This part lies between a steel disc and a circuit board in a small encoder, insulating one from the other and setting the distance from four magnets to their sensors. The magnets' faces are level with the disc's top, at (0, 0), (7.51, -6.30), (10.90, 2.09) and (0, 10.30) mm, and the board must stand 2.6 mm above that level, its sensors reaching down 1.75 mm over an area of 4.9 x 6 mm each. Three M2 screws on a 13 mm radius at 47°, 160° and 265°, through 2.2 mm holes in the board, clamp the stack in a case 33.3 mm across; it works at 0 to 40 °C, and 3,000 are needed a year.

The gap under the sensors, 2.6 - 1.75 = 0.85 mm, depends on this part's height. I mould it in glass-filled PBT, which insulates and doesn't swell with damp.

A 1 mm plate with three posts of 1.6 mm makes up the 2.6 mm. The posts stand round the screws, so clamping goes straight through them and doesn't bend the plate.

The sensors reach 0.15 mm into the plate, so each has a window. Their diagonal is √(4.9² + 6²) = 7.75 mm, and the round windows are 8.4 mm, which leaves 0.325 mm a side. They need it, since the 2.2 mm holes let board and plate each shift 0.1 mm on the M2 screws, 0.2 mm between them. Windows of 7.8 mm would leave only 0.025 mm a side: a sensor's corner could then overlap the plate by 0.175 mm and hold the board off its posts. The narrowest web between two windows is 0.65 mm.

The plate is 33.1 mm across. A flat 0.6 mm deep in its rim is where the gate sits, so what is left of it cannot jam in the case.

The part in build123d (millimetres):

```python
"""Encoder lid. Holds the steel disc down and insulates it from the board; a window for each sensor."""

from math import cos, radians, sin
from build123d import *

MODULE = 0.5
TEETH = {1: 20, 2: 19, 3: 17, 4: 21}  # their angles repeat after 19 x 17 x 21 turns
CASE_D = 36
CASE_WALL = 1.3
LID_D, LID_T, LID_WINDOW_D, POST_D, POST_L = CASE_D - 2 * CASE_WALL - 0.3, 1, 8.4, 4.6, 1.6
LID_FLAT = 0.6  # room in the case for what is left of the gate
ENCODER_SCREWS = [(13 * cos(radians(a)), 13 * sin(radians(a))) for a in (47, 160, 265)]
BASE = (Align.CENTER, Align.CENTER, Align.MIN)


def level(z):
    return Plane.XY.offset(z)


def centres(a, b):
    return MODULE * (TEETH[a] + TEETH[b]) / 2 + 0.05


def stepped(start, distance, angle):
    return start[0] + distance * cos(radians(angle)), start[1] + distance * sin(radians(angle))


GEAR_TRAIN = {2: (1, -40), 3: (2, 68), 4: (1, 90)}  # the gear that drives it, and the direction from there
GEAR_AT, GEAR_TURN = {1: (0, 0)}, {1: 0}
for gear, (driver, way) in GEAR_TRAIN.items():
    GEAR_AT[gear] = stepped(GEAR_AT[driver], centres(gear, driver), way)
    GEAR_TURN[gear] = way + 180 + 180 / TEETH[gear] + (way - GEAR_TURN[driver]) * TEETH[driver] / TEETH[gear]

with BuildPart() as lid:
    Cylinder(LID_D / 2, LID_T, align=BASE)
    with Locations((0, LID_FLAT - LID_D / 2)):
        Box(LID_D, LID_D, LID_T, align=(Align.CENTER, Align.MAX, Align.MIN), mode=Mode.SUBTRACT)
    with BuildSketch(level(LID_T)):
        with Locations(*ENCODER_SCREWS):
            Circle(POST_D / 2)
    extrude(amount=POST_L, taper=1)
    with Locations(*ENCODER_SCREWS):
        Hole(1.1)
    with Locations(*GEAR_AT.values()):
        Hole(LID_WINDOW_D / 2)

result = lid.part
```
